Each wheel of a 530 kg field robot steers about an upright pin. The pin stands fixed in the wheel carrier's top plate and turns in the axle. Heights are from the plate's underside.

- Plate: 20 mm thick, bored to 52 mm.
- Two taper roller bearings, 40 x 68 x 19 mm, at heights 32 to 51 and 102 to 121, their wide ends facing outward. Their play is set from above.
- A shaft seal with a 50 mm lip, at 23 to 31.
- A sensor magnet with an M8 stud screws into the top, at height 152.
- Below the plate a motor 108 mm in diameter lies crosswise, its axis at -75.
- Loads: 5.6 kN upward from the wheel, 205 mm from the pin's axis, together with 2.1 kN of drag at the ground, at -360.
- It must be replaceable. Mud and water reach its lower end.
- 120 a year.

The bearing bore fixes the pin at 40 mm, so the load decides the steel. Bending at the lower bearing is 5.6 x 0.205 and 2.1 x 0.402 kN m at right angles, 1.42 kN m together. That gives 226 MPa. Tempered 42CrMo4 yields at about 650, which leaves room for the notch at the shoulder.

The vehicle's weight pushes the pin down out of the plate. A 94 x 12 mm head under the plate therefore takes four M10 screws on a 74 mm circle. Even if the press fit carried nothing, each would see under 12 kN. The root is ground to 52.05 mm to press into the bore. Without a weld, the pin can be replaced.

Upward from there each step is smaller, so everything slides on from the top: a 50 mm seal track, two ground seats with a 39 mm waist between them, and an M20 x 1.5 thread. The upper seat ends 2 mm below its bearing's face, so the nut can press on the bearing and set the play. At 30 mm across flats it would drop into the 40 mm bore, so a hardened washer, 21 x 60 x 4 mm, goes between them.

CAD program (build123d, mm):

```python
"""Kingpin."""

from build123d import *

KNUCKLE_Z = 360
KNUCKLE_T = 20
ARM_Z = KNUCKLE_Z + KNUCKLE_T
KINGPIN_D, KINGPIN_ROOT, KINGPIN_HEAD, KINGPIN_HEAD_T, KINGPIN_PCD = 40, 52, 94, 12, 74
KINGPIN_THREAD = 20
KINGPIN_TOP = 512
UNDERCUT_R = 1.2
BEARING_T = 19
SEAL_D = 50
SEAL_TRACK_H = 12
LOWER_CUP, UPPER_CUP = ARM_Z + SEAL_TRACK_H + BEARING_T, 462
UP = (0, 0, 1)
RIGHT = (1, 0, 0)
FORE = (0, 1, 0)
ON_BASE = (Align.CENTER, Align.CENTER, Align.MIN)
CLEAR = {3: 3.4, 4: 4.5, 5: 5.5, 6: 6.6, 8: 9, 10: 11, 12: 13.5}


def at(x, y, z, way=UP, along=None):
    """A place whose z axis points the given way."""
    along = along or (RIGHT if abs(way[0]) < 0.9 else FORE)
    return Location(Plane((x, y, z), x_dir=along, z_dir=way))


def rods(d, length, *places, mode=Mode.ADD):
    """Round bosses that rise from the places."""
    with Locations(*places):
        Cylinder(d / 2, length, align=ON_BASE, mode=mode)


def holes(d, depth, *places):
    """Holes that sink from the places."""
    rods(d, depth, *(p * Pos(0, 0, -depth) for p in places), mode=Mode.SUBTRACT)


def outline(points, radius=0, plane=Plane.XY):
    """A closed outline; a point may bring its own corner radius as a third number."""
    with BuildSketch() as sketch:
        area = sum(a[0] * b[1] - b[0] * a[1] for a, b in zip(points, [*points[1:], points[0]]))
        Polygon(*(p[:2] for p in (points if area > 0 else points[::-1])), align=None)
        for p in points:
            if r := p[2] if len(p) > 2 else radius:
                fillet(sketch.vertices().sort_by_distance((*p[:2], 0))[0], r)
    return plane * sketch.sketch


def turned(*points, mode=Mode.ADD):
    """Revolves a section of (radius, height) points about z."""
    revolve(outline(points, plane=Plane.XZ), Axis.Z, mode=mode)


def ring_of(pcd, count, z=0, start=0, way=UP):
    return [Rot(0, 0, start + 360 * k / count) * at(pcd / 2, 0, z, way) for k in range(count)]


KINGPIN_RELIEF = (LOWER_CUP + 3 - KNUCKLE_Z, UPPER_CUP - 4 - KNUCKLE_Z)  # turned down between the bearing seats
KINGPIN_SEAT, KINGPIN_PRESS = KINGPIN_D + 0.01, KINGPIN_ROOT + 0.05  # ground to k5 and r5
KINGPIN_NECK = UPPER_CUP + BEARING_T - 2 - KNUCKLE_Z  # the upper cone stands proud of this shoulder


def kingpin_shaft(stock=0):
    """The root is pressed into the knuckle plate and has a round undercut at the head; above it lie the seal's track, two bearing seats and the thread."""
    root, track, seat = (d / 2 + stock for d in (KINGPIN_PRESS, SEAL_D, KINGPIN_SEAT))
    neck, waist, thread, head = KINGPIN_ROOT / 2 - UNDERCUT_R, KINGPIN_D / 2 - 0.5, KINGPIN_THREAD / 2, KINGPIN_HEAD / 2
    shoulder, top, (low, high) = KNUCKLE_T + SEAL_TRACK_H, KINGPIN_TOP - KNUCKLE_Z, KINGPIN_RELIEF
    turned((0, -KINGPIN_HEAD_T), (head - 1, -KINGPIN_HEAD_T), (head, 1 - KINGPIN_HEAD_T), (head, 0), (neck, 0, UNDERCUT_R), (neck, 2), (root, 6),
           (root, KNUCKLE_T - 2), (track, KNUCKLE_T), (track, shoulder - 1.5), (track - 0.5, shoulder), (seat, shoulder, 0.8),
           (seat, low), (waist, low + 2), (waist, high - 2), (seat, high), (seat, KINGPIN_NECK - 1), (seat - 1, KINGPIN_NECK), (thread, KINGPIN_NECK, 1), (thread, top - 1), (thread - 1, top), (0, top))


with BuildPart() as pin:
    kingpin_shaft()
    holes(CLEAR[10], KINGPIN_HEAD_T, *ring_of(KINGPIN_PCD, 4, start=45))
    holes(8, 11, at(0, 0, KINGPIN_TOP - KNUCKLE_Z))

result = pin.part
```
